- This is the moving member of a press cylinder: oil at up to 66.9 MPa above its piston, air below, 209 kN downward.
- Heights are from the barrel's lower end, with the ram up.
- Barrel bore 63 mm. The top cap stops the ram at 258 mm; the guide, with a 48 mm bore, stops the piston at 41 mm. Stroke 180 mm.
- Piston seal and back-up ring need a groove 53 mm across and 10 mm wide; the guide ring is 63 x 60 x 9.7 mm.
- Return spring, 35 mm outside, hangs from 289 mm. Its lower anchor seats at -27 mm, drawn down by an M8 bolt from below with a 13 mm bonded seal. It pulls up to 460 N.
- Pressing cap: seats at -35 mm, bore 32 mm and 21 mm deep, M6 set screw 10 mm below the seat.
- Dust and damp reach the rod.
- Yearly need: 1,500.

With the ram up, only 31 mm remains between its top and the spring's upper seat, so the spring has to sit inside. A 36 mm bore clears it by 0.5 mm all round.

That bore is full of oil. At 66.9 MPa the hoop stress is 66.9 × (47.84² + 36²) / (47.84² − 36²) = 242 MPa. The wall also carries 66.9 × (3,117 − 1,018) / 780 = 180 MPa in compression. Combined, that is about 380 MPa, which calls for heat-treated 42CrMo4. The ram is turned with its piston in one piece, then ground and hard-chromed against wear and rust.

The piston is 37 mm long, which leaves exactly 180 mm of stroke. Its seal lies on the oil side and the guide ring below it.

The spring bolt's head and seal sit in a 23 mm recess, on a turned face. The 20 mm spigot is shorter than the pressing cap's bore, so the shoulder takes the force. A groove round the spigot takes the set screw at any angle.

The model, in build123d:

```python
"""Ram. z = 0 is the shoulder that the pressing cap seats on, 35 mm below the barrel's lower end with the ram up."""

from build123d import *

M8_CLOSE = 8.5
STROKE = 180
BARREL_L = 262
BORE = 63
GUIDE_L = 41
CAP_SPIGOT = 4
RAM_D, RAM_OUT = 48, 35
RAM_ROD, PISTON_D = RAM_D - 0.16, BORE - 0.2  # chrome adds 0.04 to the rod, and full pressure 0.05
RAM_L = RAM_OUT + BARREL_L - CAP_SPIGOT
PISTON_L = BARREL_L - CAP_SPIGOT - GUIDE_L - STROKE
RAM_BORE, RAM_FLOOR, SPIGOT_D, SPIGOT_L, SET_SCREW_Z = 36, 8, 32, 20, -10
SET_GROOVE_ROOT, SET_GROOVE_W, BOLT_SINK_D, BOLT_SEAT_Z = 29, 7, 23, -8
SEAL_ROOT = 53
SEAL_W = 10
SEAL_Z = RAM_L - 20
BAND_ROOT = 60
BAND_W = 10
BAND_Z = RAM_L - 33
ON_FLOOR = (Align.CENTER, Align.CENTER, Align.MIN)
CUT = Mode.SUBTRACT


def rod(d, z0, z1, mode=Mode.ADD):
    with Locations((0, 0, z0)):
        Cylinder(d / 2, z1 - z0, align=ON_FLOOR, mode=mode)


def groove(root, z0, width):
    add(Pos(0, 0, z0) * (Solid.make_cylinder(root, width) - Solid.make_cylinder(root / 2, width)), mode=CUT)


def rims(builder, *places):
    """The round edges with the given (diameter, height)."""
    return [e for e in builder.edges().filter_by(GeomType.CIRCLE)
            if any(abs(2 * e.radius - d) + abs(e.arc_center.Z - z) < 0.01 for d, z in places)]


with BuildPart() as p:
    rod(SPIGOT_D - 0.2, -SPIGOT_L, 0)
    rod(RAM_ROD, 0, RAM_L)
    rod(PISTON_D, RAM_L - PISTON_L, RAM_L)
    chamfer(rims(p, (SPIGOT_D - 0.2, -SPIGOT_L), (RAM_ROD, 0), (PISTON_D, RAM_L)), 1)
    groove(SEAL_ROOT, SEAL_Z, SEAL_W)
    groove(BAND_ROOT, BAND_Z, BAND_W)
    groove(SET_GROOVE_ROOT, SET_SCREW_Z - SET_GROOVE_W / 2, SET_GROOVE_W)
    rod(RAM_BORE, RAM_FLOOR, RAM_L, CUT)
    Hole(M8_CLOSE / 2)
    rod(BOLT_SINK_D, -SPIGOT_L, BOLT_SEAT_Z, CUT)

result = p.part
```
